- The rear half of a toy robot's right upper arm; a front half closes it. 100,000 a year.
- Datum: the shoulder axis on the joint plane, 92 mm from the torso's middle; u outward, v up, w back.
- Shoulder shaft: 12 mm, ending at u = -11. It has a plate 3 thick (u = -19 to -16), 26 high and 12 deep, which passes up to 0.5 N·m from the drive's slipping clutch into the arm. The arm's end stops catch the shaft, so a hand that pushes the arm against them loads the plate harder.
- Elbow piece: a bar 8 mm wide at u = 10, from v = -28 to -20, reaches w = 14.3.
- The forearm turns at v = -41.9, 14.1 mm in front of the joint. When straight, its ledge meets this half at v = -42, from w = 11.9 back.
- A shield's bracket enters from above, tilted 39°. Its tongue is 2 mm thick, centred on the joint, with a 5.8 mm eye at u = 0, v = -1.
- Six thin leads go from the shaft down to the forearm.

Shaft, elbow piece and bracket all reach into both halves, so the arm works as a clamp: lay them in, close it, drive two screws. This half is an ABS shell with 1.8 mm walls and rounded inner corners. Under the rosette's plate the wall is 2.8 mm. A screw boss that is solid from the end of its hole, at w = 11, to the outside would be nearly 6 mm thick there, and would sink or hold a void. So a 3.5 mm hole in the rosette's centre, from behind down to w = 13, cores it and leaves 1.2 mm of the boss round it. The raised plate behind the elbow bar and the round stud on the outer side stand out by only 1 mm, which makes the wall 2.8 mm there too; at 1.6 and 1.7 mm it would be 3.4 and 3.5 mm, and could sink. The front half's designer is asked for the same 1 mm on that half's part of the stud.

The shaft lies in a 12.1 mm channel. Its plate drops into a slot 3.2 mm wide and 26.6 mm high, backed by ribs. The plate's long shape passes the torque, so nothing relies on friction. At 0.5 N·m each half bears 25 N. A single rib would take this on 4 mm², at 6 MPa. But a hand that pushes the forearm's end, 120 mm from the axis, against a stop with 27 N makes it 160 N, and would bring that rib to 40 MPa, where ABS yields. So at each end of the plate a further 1.2 mm rib crosses the first on the slot's floor, at u = -16.7, from 7 mm off the axis to the plate's end. Together they bear on 9 mm², on average at 3 MPa from the clutch and 18 MPa from the hand. The front half takes as much, so its designer is asked for the same two ribs.

One screw boss stands 7 mm past the joint, through the bracket's eye, and so pins the shield as well. The other screw enters from behind through a tube.

A ribbed pocket holds the elbow bar with 0.04 to 0.12 mm of room on each side, and 0.4 mm at its end. The lower edge at v = -42 is the forearm's straight stop, and beside it a 6 mm wide opening lets the leads out. Raised plates, ribs and a rosette decorate the outside, all drafted toward the back.

The model, in CadQuery:

```python
"""Right upper arm back. In the result, outward (the brief's u) is -x, up (v) is +z and back (w) is +y."""

import math
import cadquery as cq

arm_x = 92
forearm_x = 10
shield_at, shield_tilt = (4, 18.5), 39
wall = 1.8
slope = 0.026  # draft of plain outer faces, 1.5 degrees
taper = 0.011  # draft of ribs, bosses and bores, 0.6 degrees
shut_off = 0.06  # lean of a notch's sides, along which the mould's halves close on each other, 3.4 degrees
inside_r, root_r = 0.8, 0.5  # radius where walls meet inside, and at the roots of ribs and bosses
play = 0.25
SIDE = cq.Plane(origin=(0, 0, 0), xDir=(0, -1, 0), normal=(-1, 0, 0))
FRONT = cq.Plane(origin=(0, 0, 0), xDir=(-1, 0, 0), normal=(0, 1, 0))


def sin(degrees):
    return math.sin(math.radians(degrees))


def cos(degrees):
    return math.cos(math.radians(degrees))


def polar(centre, radius, degrees):
    return centre[0] + radius * cos(degrees), centre[1] + radius * sin(degrees)


def sheet(*points):
    return cq.Face.makeFromWires(cq.Wire.makePolygon(points, close=True))


def outline(ring):
    """The edges of a ring, whose corners are single points or the three points of an arc."""
    edges = []
    for corner, after in zip(ring, ring[1:] + ring[:1]):
        if len(corner) == 3:
            edges.append(cq.Edge.makeThreePointArc(*corner))
        edges.append(cq.Edge.makeLine(corner[-1], after[0]))
    return edges


def side_face(a, b):
    """The face between two matching edges of neighbouring rings."""
    if a.geomType() == "LINE":
        return sheet(a.startPoint(), a.endPoint(), b.endPoint(), b.startPoint())
    low, high = a.arcCenter(), b.arcCenter()
    if (low - high).cross(FRONT.zDir).Length > 1e-6:
        return cq.Face.makeRuledSurface(a, b)
    way = (a.startPoint() - low).cross(a.tangentAt(0))
    wedge = cq.Solid.revolve(sheet(low, a.startPoint(), b.startPoint(), high), math.degrees(a.Length() / a.radius()), low, low + way)
    return next(face for face in wedge.Faces() if face.geomType() != "PLANE")


def pad(corners, *levels):
    """An outline of (u, v) or (u, v, radius) corners, extruded through levels of (w, inset): drafted, stepped or bevelled."""
    flat = [cq.Vector(c[0], c[1], 0) for c in corners]
    turn = math.copysign(1, sum(a.cross(b).z for a, b in zip(flat, flat[1:] + flat[:1])))
    loops = []
    for w, inset in levels:
        ring = []
        for k, p in enumerate(flat):
            a, b = (p - flat[k - 1]).normalized(), (flat[(k + 1) % len(flat)] - p).normalized()
            inward = cq.Vector(-a.y - b.y, a.x + b.x, 0) * (turn / (1 + a.dot(b)))
            p, convex = p + inward * inset, math.copysign(1, a.cross(b).z * turn)
            if len(corners[k]) == 2:
                ring.append([p])
                continue
            r = max(corners[k][2] - convex * inset, 0.3)
            centre, run = p + inward * (r * convex), r * abs(a.cross(b).z) / (1 + a.dot(b))
            ring.append([p - a * run, centre + (p - centre).normalized() * r, p + b * run])
        loops.append(outline([[FRONT.toWorldCoords(p + cq.Vector(0, 0, w)) for p in corner] for corner in ring]))
    faces = [cq.Face.makeFromWires(cq.Wire.assembleEdges(loop)) for loop in (loops[0], loops[-1])]
    for low, high in zip(loops, loops[1:]):
        faces += [side_face(a, b) for a, b in zip(low, high)]
    return cq.Workplane(obj=cq.Solid.makeSolid(cq.Shell.makeShell(faces)))


def box(u0, u1, v0, v1, radius=None):
    return [(u, v, radius) if radius else (u, v) for u, v in ((u0, v0), (u1, v0), (u1, v1), (u0, v1))]


def rib(corners, tip, root):
    """An outline that has its size at w = tip and grows by its draft toward w = root."""
    return pad(corners, (tip, 0), (root, -taper * abs(root - tip)))


def window(corners, floor):
    """A notch in a rim: it has its size at its floor, and opens toward the seam."""
    return pad(corners, (floor, 0), (-1, -shut_off * (floor + 1)))


def ridges(solid):
    """The sharp outer edges of a solid, all but those that lie in the seam or behind it."""
    found = []
    for edge in solid.Edges():
        middle = edge.positionAt(0.5)
        faces = edge.ancestors(solid, "Face").Faces()
        if len(faces) != 2 or middle.y <= 0.01:
            continue
        a, b = (face.normalAt(middle) for face in faces)
        # beside a ridge this point is in the open, beside an inside corner it is in the material
        if math.degrees(a.getAngle(b)) > 20 and not solid.isInside(middle + (a - b) * 0.01):
            found.append(edge)
    return found


def blended(room, radius):
    """A room with its ridges rounded, all but those that lie in the seam or behind it."""
    return cq.Workplane(obj=cq.Compound.makeCompound([body.fillet(radius, ridges(body)) for body in room.solids().vals()]))


def block(corners, base, top, inset=0.0, bevel=0.0):
    """A drafted block with a bevelled top; inset gives the room inside it."""
    edge, fall = bevel - 0.6 * inset, slope * (top - bevel - base)
    return pad(corners, (base, inset), (top - inset - edge, inset + fall), (top - inset, inset + fall + edge))


def turned(seam, at, *levels):
    """A round body about the w axis at (u, v), through levels of (w, diameter)."""
    spots = [(levels[0][0], 0), *levels, (levels[-1][0], 0)]
    spots = [p for k, p in enumerate(spots) if k == 0 or p != spots[k - 1]]
    out = seam.xDir * cos(37) + seam.yDir * sin(37)
    plane = cq.Plane(origin=seam.toWorldCoords((at[0], at[1], 0)), xDir=out, normal=out.cross(seam.zDir))
    return cq.Workplane(plane).polyline([(d / 2, w) for w, d in spots]).close().revolve(360, (0, 0, 0), (0, 1, 0))


def post(at, d, tip, root):
    """A boss or a bore that has its diameter at w = tip and grows by its draft toward w = root."""
    return turned(FRONT, at, (tip, d), (root, d + 2 * taper * abs(root - tip)))


def above():
    return cq.Workplane(FRONT).rect(800, 800).extrude(150)


pilot_d = 2.15
clear_d = 2.9
boss_d, well_d, tube_d, spigot, screw_floor = 5.4, 5.4, 8, 1, 1.6
screw_seat = spigot + screw_floor
deep, core_pin = 70, 18  # past any skin; the longest core pin


def pilot(at, mouth):
    """A hole with a lead-in, which narrows by its draft."""
    return turned(FRONT, at, (mouth - 0.1, pilot_d + 0.7), (mouth + 0.3, pilot_d), (mouth + core_pin, pilot_d - 2 * taper * (core_pin - 0.3)))


def screw_boss(at, tip):
    return post(at, boss_d, tip, deep).cut(pilot(at, tip))


def screw_well(at):
    fit = boss_d + play
    return turned(FRONT, at, (-0.1, fit + 0.6), (0.3, fit), (spigot, fit), (spigot, clear_d), (screw_seat, clear_d), (screw_seat, well_d), (deep, well_d + 2 * taper * (deep - screw_seat)))


socket_x = 70
shaft_d = 12
shaft_tip = 81
head_x, head_t, head_size = 73, 3, (26, 12)
shoulder_outline = [(-12, -21, 2), (21, -23, 3), (22, -1, 3), (-4, 20, 3), (-12, 20, 2)]
biceps_outline = [(forearm_x - 12, -42, 2), (forearm_x + 12, -42, 2), (forearm_x + 10, -12), (forearm_x - 15, -12)]
rosette_plate = [(-11, 2, 3), (-6, -11, 4), (5, -12, 4), (11, -3, 3), (8, 5), (-5, 15, 2), (-10, 14, 2)]
rosette, rosette_d, rosette_level, arm_screw = (0, -1), 17, -6, (forearm_x, -13)
shoulder_w, biceps_w, barrel_d = 18.5, 16.5, 38
elbow_t = 8
elbow_bar = (-28, -20)
rosette_ribs, shoulder_ribs = [[(-8, 2), (-6.8, 3), (-7.6, 12.4), (-8.8, 12.4)], [(3, 6), (1.4, 6.2), (-5.4, 12.4), (-4.4, 13.2)]], (-20, -16.5, -13)
bracket_foot = -3.7
bracket_web = 1


def arm_blocks(inset):
    """Shoulder, biceps and barrel, or the rooms inside them, whose corners are still to be rounded."""
    face = socket_x + 0.5 - arm_x + inset
    shoulder, biceps = (block([c[:2] if inset else c for c in corners], 0, w, inset, bevel) for corners, w, bevel in ((shoulder_outline, shoulder_w, 4.5), (biceps_outline, biceps_w, 3.5)))
    barrel = turned(SIDE, (0, 0), (face, 0), (face + 0.45, barrel_d - 4 - 2 * inset), (face + 2, barrel_d - 1.5 - 2 * inset), (-7, barrel_d - 2 * inset)).intersect(above())
    return shoulder, biceps, barrel


def arm_room(posts):
    """The room round the screw posts and the saddle that holds the shaft's head."""
    shoulder, biceps, barrel = arm_blocks(wall)
    for p in posts:
        shoulder = shoulder.cut(p)
    saddle = [rib(box(shaft_tip - arm_x - 2, shaft_tip - arm_x - 0.8, -10, 10), 0, deep), *(rib(box(-23, shaft_tip - arm_x - 0.8, s * 9.5, s * 10.7), 0, deep) for s in (1, -1))]
    for r in saddle:
        barrel = barrel.cut(r)
    lower = blended(biceps, inside_r).intersect(pad(box(-30, 30, -50, arm_screw[1] - tube_d / 2 - 1), (-1, 0), (deep, 0)))
    return blended(shoulder, root_r).union(lower).union(blended(barrel, root_r))


def tongue(end):
    """The outline of the shield bracket's tongue, which leans with the shield."""
    c, s = cos(shield_tilt), sin(shield_tilt)
    return [(shield_at[0] + along * c + out * s, shield_at[1] - along * s + out * c) for along, out in box(-3, 14, end, 0)]


def make_right_upper_arm_back():
    u, (low, high) = forearm_x, elbow_bar
    boss = screw_boss(rosette, rosette_level - spigot)
    tube = post(arm_screw, tube_d, 0, deep)
    bar_seat = rib(box(u - elbow_t / 2 - 1.4, u + elbow_t / 2 + 1.4, low - 1.3, high + 1.3), 7, deep).cut(pad(box(u - elbow_t / 2, u + elbow_t / 2, low, high), (0, -0.2), (deep, 0.6)))
    head_end = head_x - arm_x + head_t
    head_ribs = [rib(box(head_end - 1.3, head_end - 0.1, s * 7, s * head_size[0] / 2), head_size[1] / 2, deep) for s in (1, -1)]  # under the ends of the shaft's plate

    room = arm_room([boss, tube])
    for feature in (bar_seat, *head_ribs):
        room = room.cut(feature)
    half = pad(rosette_plate, (13, 0), (shoulder_w + 0.3, 0.15), (shoulder_w + 1, 1))
    for body in arm_blocks(0):
        half = half.union(body)
    half = half.cut(room).union(boss.cut(above()))

    face = shoulder_w + 1
    details = [
        turned(FRONT, rosette, (face - 0.5, rosette_d), (face + 0.9, rosette_d - 1)).cut(turned(FRONT, rosette, (face, rosette_d - 4), (face + 0.9, rosette_d - 3.2))),
        turned(FRONT, rosette, (face - 0.2, 9), (face + 1.1, 8)),
        *(pad([polar(rosette, r, k + a) for r, a in ((3.9, -9), (7, -5), (7, 5), (3.9, 9))], (face - 0.2, 0), (face + 0.7, 0.15)) for k in (30, 150, 270)),
        *(pad(corners, (face - 0.2, 0), (face + 0.7, 0.15)) for corners in rosette_ribs),
        *(pad(box(20, 22.6, z, z + 2.3), (0, 0), (12.5, 0.35)) for z in shoulder_ribs),
        pad(box(u - 6, u + 1, -27.5, -19.5, 1), (biceps_w - 0.5, 0), (biceps_w + 1, 0.64)),
        pad(box(u - 7, u - 1.5, -18.3, -11.2), (shoulder_w - 0.5, 0), (shoulder_w + 0.7, 0.4)),
        turned(FRONT, (u + 4.6, -26.8), (biceps_w - 0.6, 5), (biceps_w + 0.5, 4.9), (biceps_w + 1, 3.8)).cut(rib(box(u + 4.2, u + 5, -30, -23), biceps_w + 0.4, 20)),
        turned(SIDE, (0, -32), (u + 10, 9), (u + 11.9, 8.3), (u + 12.3, 5.3)).intersect(above()),
    ]
    for detail in details:
        half = half.union(detail)

    cuts = [
        cq.Workplane(SIDE).workplane(offset=-25).circle((shaft_d + 0.1) / 2).extrude(shaft_tip - arm_x + 25),
        rib(box(head_x - arm_x - 0.1, head_x - arm_x + head_t + 0.1, -head_size[0] / 2 - 0.3, head_size[0] / 2 + 0.3), head_size[1] / 2 + 0.05, -1),
        pad(tongue(-8), (-1, -0.1), (bracket_web + 0.1, -0.1)),
        pad(tongue(bracket_foot), (-1, -0.6), (bracket_web + 0.6, -0.6)),  # its mouth clears the bracket's fillets
        window(box(0.5, 6.5, -45, -38), 11),  # for the leads
        post(rosette, 3.5, 13, face + 1.5),  # cores the screw's boss from behind
        screw_well(arm_screw),
    ]
    for tool in cuts:
        half = half.cut(tool)
    return half


result = make_right_upper_arm_back()
```
